- Job: carries the swivel bracket of a rope-inspection arm on a concrete wall.
- Datum: the plate's centre; y sideways, z up.
- Wall side: four M12 anchors at y ±86, z ±78. A 44 mm square pad lies between plate and wall at each one.
- Bracket side: a flat back plate, 96 mm wide and 200 mm high, held by four M8 screws at y ±33, z ±86. They are put in from the front, with the wall already behind.
- Two cables pass, each in a clip; the clips' M4 screws are at y ±88, z -13.
- Load: a tipping moment of up to 900 N m, pulling at the top, and 250 N m about the vertical.
- Damp mine air; two people carry the whole unit up ladders.
- 120 a year.

Nobody can reach behind the plate once it is on the wall, so every screw needs its thread in the plate itself. That calls for steel: S235, 7.94 mm thick, which gives each M8 about one diameter of thread. The tipping moment puts 900/0.172/2 = 2.6 kN on each upper screw, and the one about the vertical adds 250/0.066/2 = 1.9 kN on one side. That makes 4.5 kN at worst, well within what an M8 thread holds in this plate.

The outline is 216 × 200 mm, flush with the outer edges of the pads. The anchor holes are 14 mm. The bracket needs no metal behind its middle, so a window of 84 × 140 mm with 12 mm corners takes out 0.7 kg. It leaves strips 30 mm high above and below, where the bracket screws sit, and 66 mm wide at the sides, which also carry the two M4 threads for the cable clips.

A flat blank with holes is laser work. Only the six threads are added afterwards, and with them the M4s' 3.3 mm holes, which are drilled: under half the plate's thickness, they are too small for the laser. Then the pads are welded on and the plate is painted against the damp.

The model, in FreeCAD:

```python
"""Wall plate, lying flat: x here is the brief's y, and y its z. z runs from the bracket's side, at 0, toward the wall."""

import FreeCAD as App
import Part
from FreeCAD import Vector

SHEET_8 = 7.94
CLEAR = {3: 3.4, 4: 4.5, 5: 5.5, 6: 6.6, 8: 9, 10: 11, 12: 14, 16: 16.5}  # clearance holes
WALL_W = 216
WALL_H = 200
WALL_T = SHEET_8
PAD = 44
WALL_CLIPS = ((-88, -13), (88, -13))  # the cable clips' screws, one on each side of the bracket
WALL_WINDOW = (84, 140, 12)  # behind the bracket
BRACKET_SCREW_Y, BRACKET_SCREW_Z = 33, 86
ANCHORS = [(a * (WALL_W - PAD) / 2, b * (WALL_H - PAD) / 2) for a in (-1, 1) for b in (-1, 1)]
BRACKET_SCREWS = [(a * BRACKET_SCREW_Y, b * BRACKET_SCREW_Z) for a in (-1, 1) for b in (-1, 1)]

WALL_PLATE_HOLES = [(at, m) for m, places in ((8, BRACKET_SCREWS), (4, WALL_CLIPS)) for at in places]


def rounded_plate(w, h, r):
    """A plate centred on the origin, with its four upright edges rounded."""
    plate = Part.makeBox(w, h, WALL_T, Vector(-w / 2, -h / 2, 0))
    upright = [e for e in plate.Edges if e.BoundBox.ZLength > WALL_T / 2]
    return plate.makeFillet(r, upright)


def hole(at, d):
    """A cutter that goes right through the plate."""
    return Part.makeCylinder(d / 2, WALL_T + 2, Vector(*at, -1))


piece = rounded_plate(WALL_W, WALL_H, 3)
piece = piece.cut(rounded_plate(*WALL_WINDOW))
for at in ANCHORS:
    piece = piece.cut(hole(at, CLEAR[12]))  # four M12 anchors on 172 x 156
for at, m in WALL_PLATE_HOLES:
    piece = piece.cut(hole(at, m))

result = piece.removeSplitter()
Part.show(result)
```
